We need a hand-turned lock for the folding arm of a spraying drone, four per craft and 2,000 a year. Measure x along the arm from the frame's face.

Closed, the two hinge halves form one cone, 50 mm across at x = 0 and narrowing by 2.5° a side until x = 47. The hinge pin crosses at x = 31. The moving half then has an M45 x 2 male thread from x = 51 to 65, and a 40 mm tube beyond it. Between cone and thread it carries a 42 x 2.5 O-ring in a groove 42 mm across, which rubs in the lock's bore and keeps it from shaking loose.

The lock must hold the halves in line against 100 N·m of bending from the rotor's thrust, and take up wear. To fold the arm, it moves out along the tube until nothing of it is left inside x = 53. Two screw heads on the tube stop it at x = 121. Expect dust, spray and gloved hands.

The lock has to bridge the joint, so I make it a sleeve from x = 5 to 72 with the hinge's own 2.5° cone inside. Its 67 mm just fit between x = 53 and the screw heads when it is open.

It starts as a ribbed 6061-T6 extrusion, which gives 24 grip ribs, 1 mm proud, without milling. Cone and thread are then cut in one chucking, because a thread out of line with the cone would make it grip on one side. The cone runs on to x = 54.5, over the O-ring, and squeezes it by a quarter. At the pin the section is about 54 x 47 mm, and 100 N·m gives 16 MPa.

The female thread starts at x = 55 and the shoulder lies at 69, 4 mm past the male thread's end. Those 4 mm of travel take up 0.35 mm of diameter. Ten millimetres of thread stay engaged, so five turns free it and it slides the rest. The ribs are turned away toward the outer end.

Cut right up to the shoulder, the thread would stay shallow for about its last pitch, which could cost up to 2 mm of the 4 mm of take-up. So its tool runs out into a groove 45.5 mm across from x = 65 to 69. The wall there is still 2.45 mm thick, and the ten engaged millimetres stay whole.

The part in CadQuery (millimetres):

```python
"""Lock sleeve. Runs greased on the thread of the hinge's moving half until its cone grips both halves of the hinge; 4 mm of travel, 0.35 mm of diameter, are left for tolerance and wear."""

import math
import cadquery as cq

TUBE_D = 40
CONE_D = 50
CONE_ANGLE = 2.5
TAKE_UP = 4
LOCK_THREAD = 45
LOCK_THREAD_START = 51
COLLAR_END = 65
SLEEVE_START = 5
SLEEVE_END = 72
SLEEVE_D = 54
SLEEVE_RIBS = 24
SLEEVE_RIB = 1
SLEEVE_RIB_END = 47
SLEEVE_THREAD_START, SLEEVE_SHOULDER = LOCK_THREAD_START + TAKE_UP, COLLAR_END + TAKE_UP
RUNOUT_D, RUNOUT_START = LOCK_THREAD + 0.5, SLEEVE_SHOULDER - TAKE_UP  # a groove before the shoulder, where the thread's tool runs out


def tan(degrees):
    return math.tan(math.radians(degrees))


def cone_r(x):
    """Both halves of the hinge lie in one cone, on which the sleeve wedges."""
    return CONE_D / 2 - x * tan(CONE_ANGLE)


def sleeve_extrusion():
    """The extrusion: a thick tube with grip ribs."""
    side = cq.Workplane("YZ", origin=(SLEEVE_START, 0, 0))
    length = SLEEVE_END - SLEEVE_START
    ribs = (
        side.polarArray(SLEEVE_D / 2 + SLEEVE_RIB - 1.5, 0, 360, SLEEVE_RIBS)
        .rect(3, 3.6)
        .extrude(length)
        .edges("|X")
        .fillet(0.8)
    )
    return side.circle(SLEEVE_D / 2).circle(TUBE_D / 2 - 1).extrude(length).union(ribs)


def sleeve_profile(bore=LOCK_THREAD):
    """What the lathe leaves of it, as (length, radius) corners; bore: the diameter where the thread lies."""
    radius, lip, mouth = SLEEVE_D / 2, TUBE_D / 2 + 0.25, SLEEVE_START + 0.6
    return [
        (SLEEVE_START, cone_r(mouth) + 0.6),
        (SLEEVE_START, radius + 2),
        (SLEEVE_RIB_END - 2.6, radius + 2),
        (SLEEVE_RIB_END, radius - 0.6),
        (SLEEVE_END - 12, radius - 0.6),
        (SLEEVE_END - 11, radius - 1.8),
        (SLEEVE_END, radius - 1.8),
        (SLEEVE_END, lip + 0.4),
        (SLEEVE_END - 0.4, lip),
        (SLEEVE_SHOULDER, lip),
        (SLEEVE_SHOULDER, RUNOUT_D / 2),
        (RUNOUT_START, RUNOUT_D / 2),
        (RUNOUT_START, bore / 2),
        (SLEEVE_THREAD_START, bore / 2),
        (SLEEVE_THREAD_START - 0.5, cone_r(SLEEVE_THREAD_START - 0.5) + 0.01),
        (mouth, cone_r(mouth) + 0.01),
    ]


turned = (
    cq.Workplane("XY")
    .polyline(sleeve_profile())
    .close()
    .revolve(360, (0, 0, 0), (1, 0, 0))
    .faces(">X")
    .edges(cq.selectors.RadiusNthSelector(-1))  # the outer rim of the end
    .fillet(3)
)

result = sleeve_extrusion().intersect(turned)
```
